Thirty times a year we need the removable half of a column's housing, covering front and right side, so that rope drives can be serviced while two arms stay mounted. Take the lower arm's axis at the front face as datum. The arms turn on axes at heights 0 and 170 mm, with 128 mm rings in the front opening and 152 mm drums before it. The left half ends on the line through both axes, its face flush with ours. The housing runs from 75 mm below the datum and is 112 mm deep; rear cover and lid end 107.7 mm to the right. Only a tab of the rear cover, from 101.5 to 196.5 mm high, reaches 110 mm and closes the side behind the tongue. The lid's edge rises 0.09 mm per mm to the right from 261 mm at the centre line, and 0.24 mm per mm rearward for 90 mm, then runs level. A mounting tongue, 80 mm high and centred at 149 mm, leaves through the right side 20 to 30 mm behind the face. The post that carries it begins 195 mm to the right. Fixing points for M4 lie 96 mm right, at heights -58 and 234 mm: slots, open to the right, in the plate that the tongue belongs to.

The drums are larger than any opening that fits the rings closely, so the cover must come away sideways. Ending it on the line through both axes leaves two half-round cut-outs of 142 mm, 7 mm clear of the rings. A 0.2 mm gap at the joint lets the halves butt without forcing.

It is 2 mm aluminium sheet, laser-cut and folded once with a 2 mm inside radius, then powder coated. One fold joins front and side, so there is no weld to dress.

The side wall has a slot 96 mm high, 8 mm clear above and below the tongue. It is open to the rear: the cover moves 80 mm right, 5 mm short of the post, then forward, and the tongue leaves through the open end. Two 4 mm holes in the front take flush-head studs, so no screw shows. Exposed cut edges are broken by 0.3 mm for the hands that lift it off, while the butting edges stay square to keep the seam narrow. The fold's top and bottom ends are broken by 0.3 mm too: left square, each would keep 6 mm of sharp outer edge at the corner, between the broken edges of front and side.

CAD program (build123d, mm):

```python
"""Service cover. The far half: it uncovers the swivels' capstans, rope ends and tension screws."""

import math
from build123d import *

axis_pitch = 170
edge_break = 0.3  # on cut edges that a hand meets, brushed
post_pad = (68, 80, 8)
sheet, sheet_bend = 2, 2
near, far, depth, bottom = -80, 110, 112, -75
ring_hole = 142
top_front, top_fall, top_rise, top_strip = 254, 0.24, 0.09, 90  # the top: its near front corner, its two slopes, where the level strip begins
plate_front = -20
tongue_v = 149
far_studs = [(96, v) for v in (-58, 234)]
shell_joint = 0.2
front_view, side_view = Plane.XZ, Plane.YZ


def slab(sketch, z0, z1, mode=Mode.ADD, plane=Plane.XY):
    extrude(plane.offset(z0) * sketch.sketch, z1 - z0, dir=plane.z_dir, mode=mode)


def break_edges(piece, thick, where=lambda edge: True):
    """Breaks a bent sheet's cut edges on both faces. Round holes stay square: the studs clinch into them."""
    faces = piece.faces()
    cut = faces.filter_by(lambda face: 2 * face.area < thick * sum(edge.length for edge in face.edges()))
    rims = set(cut.edges())
    chamfer([edge for edge in (faces - cut).edges() if edge in rims and not edge.is_closed and where(edge)], edge_break)


swivel_axes = [(0, 0), (0, axis_pitch)]


def top_height(x, u):
    """The column's top falls toward the face and rises toward the far side."""
    return top_front + top_fall * min(-x, top_strip) + top_rise * (u - near)


bend_outside = sheet + sheet_bend
front_u = (near + bend_outside, far - bend_outside)
tongue_slot = (tongue_v - post_pad[1] / 2 - 8, tongue_v + post_pad[1] / 2 + 8)


def front_wall(corner, own_studs):
    """The face, from the bend at corner to the joint between the halves."""
    edges = sorted((corner, math.copysign(shell_joint / 2, corner)))
    with BuildSketch() as wall:
        Polygon(*[(u, bottom) for u in edges], *[(u, top_height(0, u)) for u in edges[::-1]], align=None)
        with Locations(*swivel_axes):
            Circle(ring_hole / 2, mode=Mode.SUBTRACT)
        with Locations(*own_studs):
            Circle(2, mode=Mode.SUBTRACT)  # flush-head studs M4
    return wall


def far_wall():
    with BuildSketch() as wall:
        crest = top_height(-top_strip, front_u[1])
        Polygon((-depth, bottom), (-bend_outside, bottom), (-bend_outside, top_height(0, front_u[1])), (-top_strip, crest), (-depth, crest), align=None)
        with Locations((plate_front + 1, tongue_v)):
            Rectangle(depth, tongue_slot[1] - tongue_slot[0], align=(Align.MAX, Align.CENTER), mode=Mode.SUBTRACT)
    return wall


def bend(middle, first, z0, z1, inside, thick, plane=Plane.XY):
    """A quarter bend about middle, from the angle first on."""
    with BuildSketch() as quarter:
        with Locations(Location(middle, first)):
            Circle(inside + thick)
            Circle(inside, mode=Mode.SUBTRACT)
            Rectangle(20, 20, align=Align.MIN, mode=Mode.INTERSECT)
    slab(quarter, z0, z1, plane=plane)


def off_the_joint(edge):
    """Where the shell's halves butt, their edges stay square."""
    return abs(edge.center().Y) > shell_joint


with BuildPart() as cover:
    slab(front_wall(front_u[1], far_studs), -sheet, 0, plane=side_view)
    slab(far_wall(), -far, -far + sheet, plane=front_view)
    fold = (-bend_outside, front_u[1])
    break_edges(cover, sheet, lambda edge: off_the_joint(edge) and math.dist(tuple(edge.center())[:2], fold) > 2 * bend_outside)
    with BuildPart() as bent:  # the fold's top and bottom ends are broken before it joins the walls
        bend(fold, 0, bottom, top_height(0, front_u[1]), sheet_bend, sheet)
        chamfer(bent.edges().filter_by(GeomType.CIRCLE), edge_break)

result = cover.part
```
